- Job: carries the drive that curls a robot's thumb, and swings it across the palm.
- Datum: the swing axis, with x along it from the middle of the swing drive.
- Swing drive: 10.2 mm wide between shoulders, case radius 8. Beyond each shoulder its Ø9 hub has a tang 1.2 long with flats 3.6 apart, parallel to the line from the swing axis to the curl drive's axis. A Ø2.5 × 18 pin runs through the hub. The drive's Ø14 motor starts 10 mm from the swing axis; over the 90° swing it goes from pointing straight out past the fork's tips to lying square to the fork.
- Curl drive: Ø14, lying along x, its axis 23 mm from the swing axis. Its knuckle is at x = 51 and its body reaches 40 back from there. Its foot face is 32 from the swing axis, with M2 threads at x = 15 and 33. The thumb's first link turns about the knuckle, and its end behind the knuckle stays within a radius of 8.
- Torque: 0.8 N m lasting, 2 N m peak, about either drive's axis.
- Dry indoor use. 24,000 a year.

The piece links two crossed axes in very little room, and 24,000 a year pays for a die. I choose die-cast A380, with the keyways, pin bore and screw holes made in a jig, then paint.

A channel 15 mm wide takes the Ø14 drive. Its floor is 3 mm thick and its walls about 2.5. Two M2 screws pass through Ø2.4 holes in the floor.

At the other end two cheeks straddle the swing drive. They taper from 4.2 mm where they leave the channel block to about 3.6 at the pin, which gives the die its draft and puts metal where bending is greatest.

Open keyways in the cheeks take the tangs, to keep the drive's torque out of the pin. About 0.8 mm of each tang engages, on a flat 8.25 long. Keyways cast to size won't do: draft leaves them 3.70 to 3.93 wide along the flats, so each tang bears on one edge with 1,000 / 4.1 = 240 N, which dents the aluminium and loads the pin. So I cast them 3.2 wide at the mouth, mill them parallel to 3.61 with a Ø2 cutter, and mask them from the paint. If the flats bear along their whole length, the edge pressure at 2 N m is 3 × 2,000 / (0.8 × 8.25²) = 110 MPa, against a yield of about 160. With 0.01 mm of play the tangs touch at their edges first, but 1.1 mm of flat at each edge is enough: at 160 MPa it carries 4 × 160 × 0.8 × 1.1 × 3.6 = 2,030 N mm, and over that length the play opens a gap of only 0.0013 mm, which the metal closes as it gives.

The keyways run out to x = ±7.7. The fork can slide 0.34 mm either way along the hub, and the tangs must still clear the cutter's corner radii: 6.3 + 0.34 + 1 = 7.64. That leaves 1.3 mm of cheek to grip each end of the pin. The pin is pressed into a 2.48 bore and keeps the fork from sliding off the tangs.

The model, in CadQuery:

```python
"""Thumb base. x is the brief's; z = 0 is the floor's outer face, and the swing axis lies at z = 35."""

import math
import cadquery as cq

DRAFT = 1.5
FLOOR = 3
TIGHT = 0.02
CLEARANCE = {2: 2.4, 3: 3.4, 4: 4.5, 5: 5.5}
FINGER_WIDTH = 18
FINGER_R = 8
TONGUE = 10
FINGER_PLAY = 0.3
FINGER_PIN = 2.5
WHEEL_HUB = 9
TANG = 3.6  # the flats by which the swing drive's hub turns the fork
KEYWAY, KEYWAY_END, KEYWAY_CUTTER = TANG + 0.01, 7.7, 2  # milled parallel, and masked from the paint
FINGER_MOTOR_D = 14
FINGER_AXIS = 9
FINGER_SCREWS = (18, 36)
THUMB_REACH = 51
THUMB_OFFSET = 23
THUMB_AXIS = FLOOR + FINGER_AXIS + THUMB_OFFSET
HEIGHT = 18


def oblong(x0, x1, y0, y1, radius):
    """A rectangle between those limits, with rounded corners."""
    return (
        cq.Sketch()
        .push([((x0 + x1) / 2, (y0 + y1) / 2)])
        .rect(x1 - x0, y1 - y0)
        .reset()
        .vertices()
        .fillet(radius)
    )


# A channel round the curl drive, with a fork that reaches across to the swing axis
gap, channel = TONGUE / 2 + FINGER_PLAY, FINGER_MOTOR_D / 2 + 0.5

body = (
    cq.Workplane("XY")
    .placeSketch(oblong(-9.5, THUMB_REACH - FINGER_R - 1, -10, 10, 4))
    .extrude(HEIGHT, taper=DRAFT)
)
for pocket in (
    oblong(gap + 4.6, 60, -channel, channel, 1.5),
    oblong(0.5 - gap, gap - 0.5, -7, 7, 1.5),
):
    body = body.cut(
        cq.Workplane("XY", origin=(0, 0, HEIGHT + 1))
        .placeSketch(pocket)
        .extrude(FLOOR - HEIGHT - 1, taper=DRAFT)
    )

# The cheeks' flanks run tangent from a round of 7 at the swing axis to rounds of 1 below the floor
foot_y, foot_z, foot_r, head_r = 7.5, -3, 1, 7
rise = THUMB_AXIS - foot_z
lean = math.atan2(foot_y, rise) - math.asin((head_r - foot_r) / math.hypot(foot_y, rise))
out_y, out_z = math.cos(lean), math.sin(lean)
foot = (foot_y + foot_r * out_y, foot_z + foot_r * out_z)
shoulder = (head_r * out_y, THUMB_AXIS + head_r * out_z)

profile = (
    cq.Workplane("YZ")
    .moveTo(-foot[0], foot[1])
    .lineTo(*foot)
    .lineTo(*shoulder)
    .threePointArc((0, THUMB_AXIS + head_r), (-shoulder[0], shoulder[1]))
    .close()
    .extrude(20, both=True)
)
cheeks = (
    cq.Workplane("XY")
    .pushPoints([(-gap - 2, 0), (gap + 2, 0)])
    .rect(4.8, 24)
    .extrude(THUMB_AXIS + 8, taper=1)
    .intersect(profile)
)
body = body.union(cheeks)

# keyways for the tangs
keyways = (
    cq.Workplane("XY", origin=(0, 0, THUMB_AXIS - WHEEL_HUB / 2 - 0.5))
    .placeSketch(
        oblong(-KEYWAY_END, KEYWAY_END, -KEYWAY / 2, KEYWAY / 2, KEYWAY_CUTTER / 2)  # the cutter rounds the corners
    )
    .extrude(13)
)

# pin, pressed
pin = (
    cq.Workplane("YZ", origin=(0, 0, THUMB_AXIS))
    .circle((FINGER_PIN - TIGHT) / 2)
    .extrude(FINGER_WIDTH / 2 + 1.5, both=True)
)

# screws of the drive
screws = (
    cq.Workplane("XY", origin=(0, 0, -1))
    .pushPoints([(THUMB_REACH - x, 0) for x in FINGER_SCREWS])
    .circle(CLEARANCE[2] / 2)
    .extrude(FLOOR + 2)
)

result = body.cut(keyways).cut(pin).cut(screws)
```
